- Holds an echo sounder's transducer below a boat and swings 65° aft when it strikes.
- Datum: the pivot, 20 mm under the keel; the transducer's face lies 235 mm below it.
- Two lugs stand 21 mm apart, with a 1.5 mm friction washer, 24 mm across, on each inner face. The pivot bolt is M8. The lugs' furthest lower edge is 33 mm from the pivot.
- A 4 mm stop screw, 15 mm ahead of the pivot and 20 mm below, holds the stem plumb. It shears at 90 N on the transducer.
- The transducer is 34 mm tall on a 1.6 mm gasket, with an M20 × 1.5 thread 24 mm long.
- Its 5 mm lead must leave to starboard above a fairing that starts 78 mm down and has a 32.4 mm bore.
- Fresh water, gravel. 60 a year.

I start from 32 mm bright 6061 bar, which already fits the fairing. The lathe bores and threads it, then a mill cuts the tongue from both sides.

The stem ends 199.4 mm below the pivot; gasket and transducer make up the 235 mm. The M20 × 1.5 thread is 26 mm deep. Its 18.5 mm drill continues to 157 mm, so one bore also carries the lead, which leaves through a 10 mm side hole 50 mm below the pivot.

The tongue is 18 mm thick, to fit between the friction washers, and 26 mm wide, so its front face meets the stop screw. Its end is round about the 8.2 mm pivot hole and clears the keel. The shoulders start 35 mm down, outside the lugs' 33 mm reach.

At 90 N the tongue is bent most beside the stop screw: 90 N × 215 mm = 19,400 N·mm, and 19,400 / 2,028 mm³ = 10 MPa. The nylon screw fails long before the stem.

The model, in FreeCAD:

```python
"""Sounder stem. From its pivot, with z down the stem, y aft and x to starboard. The tongue keeps the fairing fore and aft, and lets the stem kick up when it strikes."""

import math
import FreeCAD as App
import Part
from FreeCAD import Vector

keel_z = 370
gasket_set = 1.6
through_d = 20
through_pitch = 1.5
stem_d = 32
stem_z = 149
stem_socket = 26
kick_drop = 20
tongue_t = 18
tongue_w = 26
tongue_l = 35
kick_bore = 8.2
stem_lead_at = 50
stem_lead_d = 10


def tan(degrees):
    return math.tan(math.radians(degrees))


def half_section(*points):
    """Half of a round piece's section, as radius and height."""
    corners = [Vector(r, 0, z) for r, z in points]
    return Part.Face(Part.makePolygon(corners + corners[:1]))


def drill_point(d):
    return d / 2 / tan(59)


sides = (1, -1)  # starboard, port
kick_z = keel_z - kick_drop
stem_l = kick_z - stem_z - gasket_set
stem_bore_depth = round(stem_l - stem_lead_at + stem_lead_d - 2)


def stem_side():
    """Seen along the pivot: the tongue, and the bar below it."""
    w, r = tongue_w / 2, 6.2
    end = tongue_l + stem_l

    def at(y, z):
        return Vector(0, y, z)

    def line(a, b):
        return Part.LineSegment(a, b).toShape()

    def arc(a, b, c):
        return Part.Arc(a, b, c).toShape()

    mid_y = w + r - r * math.sqrt(0.5)
    mid_z = tongue_l - r + r * math.sqrt(0.5)
    edges = [
        arc(at(-w, 0), at(0, -w), at(w, 0)),
        line(at(w, 0), at(w, tongue_l - r)),
        arc(at(w, tongue_l - r), at(mid_y, mid_z), at(w + r, tongue_l)),
        line(at(w + r, tongue_l), at(stem_d, tongue_l)),
        line(at(stem_d, tongue_l), at(stem_d, end)),
        line(at(stem_d, end), at(-stem_d, end)),
        line(at(-stem_d, end), at(-stem_d, tongue_l)),
        line(at(-stem_d, tongue_l), at(-w - r, tongue_l)),
        arc(at(-w - r, tongue_l), at(-mid_y, mid_z), at(-w, tongue_l - r)),
        line(at(-w, tongue_l - r), at(-w, 0)),
    ]
    return Part.Face(Part.Wire(edges))


def stem_turning():
    bottom = -tongue_w / 2 - 1
    bore_d = through_d - through_pitch
    bore_end = stem_l - stem_bore_depth
    section = half_section(
        (0, bottom),
        (stem_d / 2, bottom),
        (stem_d / 2, stem_l - 1),
        (stem_d / 2 - 1, stem_l),
        (through_d / 2, stem_l),
        (through_d / 2, stem_l - stem_socket),
        (bore_d / 2, stem_l - stem_socket),
        (bore_d / 2, bore_end),
        (0, bore_end - drill_point(bore_d)),
    )
    return section.revolve(Vector(0, 0, 0), Vector(0, 0, 1), 360)


side = stem_side().translated(Vector(-stem_d, 0, 0)).extrude(Vector(2 * stem_d, 0, 0))
stem = stem_turning().common(side)
for s in sides:
    cheek = Part.makeBox(stem_d, 2 * stem_d, 2 * tongue_l, Vector(s * (tongue_t + stem_d) / 2 - stem_d / 2, -stem_d, -tongue_l))
    stem = stem.cut(cheek)
stem = stem.cut(Part.makeCylinder(kick_bore / 2, 2 * stem_d, Vector(-stem_d, 0, 0), Vector(1, 0, 0)))
stem = stem.cut(Part.makeCylinder(stem_lead_d / 2, stem_d, Vector(0, 0, stem_lead_at), Vector(1, 0, 0)))

result = stem.removeSplitter()
Part.show(result)
```
